- Collects air at the top of an incubator chamber and leads it to two fans at the rear.
- Datum: the point where the lines of the side walls' front edge and of the roof meet. The walls are 535 mm apart inside; their own corner is cut back, 2 mm behind the datum and 6 mm below it. From the datum the line of their front edge runs down and forward, 16.8° off vertical; the roof falls 2.2° to the rear.
- Fans: from 120 to 145 mm behind the datum and 27 to 107 mm below it. They sit on a vertical partition whose front face is 145 mm behind.
- Flask tops pass 124 mm below the datum, as far back as 90 mm.
- The hood's sponge seal, 12 mm wide, needs a flat face across the top front.
- A top cover begins 33.5 mm behind the datum. Three M4 standoffs end 1 mm under the roof line, 14 mm behind, at the centre and ±230 mm.
- Also holds an M16 probe socket reachable from the front.
- Air to 80 °C, humid; ethanol wipes. 1,500 a year.

One 1 mm stainless sheet makes roof strip, front face and floor with two bends, so there is no joint over the flasks.

The front face is 58 mm deep and stands 3 mm ahead of the walls' edge. The seal takes its top; below are nine slots, 95 x 5 mm in three groups, and a 16.2 mm hole for the socket at the left end. From there the floor slopes down to the partition, meeting it 123 mm below the datum. That passes under the fans by about 5 mm and stays some 24 mm above the rearmost flasks.

Flanges 18 mm wide along the floor's sides turn up, out of the chamber, and are spot-welded to the walls. The roof strip has three 5.2 mm holes for the standoffs' screws.

The slots suit a turret punch. The side flanges are bent first, while the sheet is still flat.

CAD program (FreeCAD, mm):

```python
"""Air duct. The brief's datum is BROW, at y 127 and z 525; x runs to the right from the middle, y to the rear, z up."""

import math

import FreeCAD as App
import Part
from FreeCAD import Vector

SIDES = (-1, 1)  # left, right
LOOSE = {4: 5.2, 5: 6.6}  # clearance holes across bends
KNEE = Vector(0, 30, 203)
BROW = Vector(0, 127, 525)
NAPE = Vector(0, 362, 516)
WALL_X = 267.5
LINER_T, LINER_R, FLANGE = 1, 1.5, 18
SEAM_Y, DUCT_SCREW_Y, DUCT_SCREW_X = 160, 141, (-230, 0, 230)
PARTITION_Y = 272
SLOT_W, SLOT_PITCH, INTAKE_L, INTAKE_PITCH = 5, 10, 95, 100
DUCT_FACE, DUCT_PROUD, DUCT_Z, INTAKE_DOWN, SOCKET_X = 58, 3, 402, 35, -228


def way(a, b):
    return (b - a).normalize()


def left(v):
    return Vector(0, -v.z, v.y)


def shifted(path, d):
    """The polyline that runs d to the left of path."""
    normals = [left(way(a, b)) for a, b in zip(path, path[1:])]
    return [p + (m + n) * (d / (1 + m.dot(n))) for p, m, n in zip(path, normals[:1] + normals, normals + normals[-1:])]


def edge(down, ahead):
    """A point measured from BROW, down the line of the walls' front edge and ahead of it."""
    return BROW + way(BROW, KNEE) * down - left(way(BROW, KNEE)) * ahead


def roof(y):
    return BROW + (NAPE - BROW) * ((y - BROW.y) / (NAPE.y - BROW.y))


def upon(p, normal):
    """A place at a side-view point, with z along a side-view normal."""
    x = Vector(1, 0, 0)
    return App.Placement(p, App.Rotation(x, normal.cross(x), normal, "ZXY"))


ROOF_UP = left(way(BROW, NAPE))
EDGE_OUT = left(way(KNEE, BROW))
INTAKE = upon(edge(INTAKE_DOWN, DUCT_PROUD), EDGE_OUT)
ROOF_AT = upon(roof(DUCT_SCREW_Y), ROOF_UP)
DUCT_SCREWS = [ROOF_AT * App.Placement(Vector(x, 0, 0), App.Rotation()) for x in DUCT_SCREW_X]


def rod(d, z0, z1):
    return Part.makeCylinder(d / 2, z1 - z0, Vector(0, 0, z0))


def holes(places, d, depth=4):
    return [rod(d, -depth, depth).transformed(place.toMatrix()) for place in places]


def slot(length, width, z0, z1):
    """An upright slot along x, centred on the z axis."""
    r = width / 2
    x = length / 2 - r
    wire = Part.Wire([
        Part.makeLine(Vector(-x, -r, z0), Vector(x, -r, z0)),
        Part.Arc(Vector(x, -r, z0), Vector(x + r, 0, z0), Vector(x, r, z0)).toShape(),
        Part.makeLine(Vector(x, r, z0), Vector(-x, r, z0)),
        Part.Arc(Vector(-x, r, z0), Vector(-x - r, 0, z0), Vector(-x, -r, z0)).toShape(),
    ])
    return Part.Face(wire).extrude(Vector(0, 0, z1 - z0))


def rounded(path, r):
    """The edges of a polyline with its inner corners rounded."""
    edges, start = [], path[0]
    for a, p, b in zip(path, path[1:], path[2:]):
        u, v = way(p, a), way(p, b)
        half = u.getAngle(v) / 2
        first, last = p + u * (r / math.tan(half)), p + v * (r / math.tan(half))
        middle = p + (u + v).normalize() * (r / math.sin(half) - r)
        edges += [Part.makeLine(start, first), Part.Arc(first, middle, last).toShape()]
        start = last
    return edges + [Part.makeLine(start, path[-1])]


def band(path, t, r):
    """The section of a bent sheet that lies to the left of path, which turns left; r is the inside radius."""
    other = shifted(path, t)
    edges = rounded(path, r + t) + [Part.makeLine(path[-1], other[-1])]
    edges += rounded(other[::-1], r) + [Part.makeLine(other[0], path[0])]
    return Part.Face(Part.Wire(edges))


def flange(a, b, out, up, t, r, height):
    """A square bend that starts at the edge a-b of a sheet's inner face."""

    def at(x, y):
        return a + out * x + up * y

    c = math.sqrt(0.5)
    wire = Part.Wire([
        Part.Arc(at(0, -t), at((r + t) * c, r - (r + t) * c), at(r + t, r)).toShape(),
        Part.makeLine(at(r + t, r), at(r + t, height)),
        Part.makeLine(at(r + t, height), at(r, height)),
        Part.makeLine(at(r, height), at(r, r)),
        Part.Arc(at(r, r), at(r * c, r - r * c), at(0, 0)).toShape(),
        Part.makeLine(at(0, 0), at(0, -t)),
    ])
    return Part.Face(wire).extrude(b - a)


def side_flanges(a, b):
    """Both flanges of a liner panel, along its inner face from a to b in the side view; they rise to the left of a-b."""
    up, x = left(way(a, b)), WALL_X - LINER_T - LINER_R
    return [flange(a + Vector(s * x, 0, 0), b + Vector(s * x, 0, 0), Vector(s, 0, 0), up, LINER_T, LINER_R, FLANGE) for s in SIDES]


chin, root = edge(DUCT_FACE, DUCT_PROUD), Vector(0, PARTITION_Y - 0.5, DUCT_Z)
roof_way = way(BROW, NAPE)
crest = BROW + roof_way * (DUCT_PROUD / roof_way.dot(EDGE_OUT))
half_width = WALL_X - LINER_T - LINER_R

section = band([roof(SEAM_Y), crest, chin, root], LINER_T, LINER_R)
duct = section.translated(Vector(-half_width, 0, 0)).extrude(Vector(2 * half_width, 0, 0))
duct = duct.multiFuse(side_flanges(*shifted([chin + way(chin, root) * 14, root - way(chin, root) * 12], LINER_T)))
duct = duct.removeSplitter()

intake = [
    slot(INTAKE_L, SLOT_W, -2 * LINER_T, LINER_T).translated(Vector(i * INTAKE_PITCH, j * SLOT_PITCH, 0))
    for i in (-1, 0, 1)
    for j in (-1, 0, 1)
]
intake.append(rod(2 * 8.1, -2 * LINER_T, LINER_T).translated(Vector(SOCKET_X, 0, 0)))
duct = duct.cut([tool.transformed(INTAKE.toMatrix()) for tool in intake])
duct = duct.cut(holes(DUCT_SCREWS, LOOSE[4]))

result = duct
Part.show(result)
```
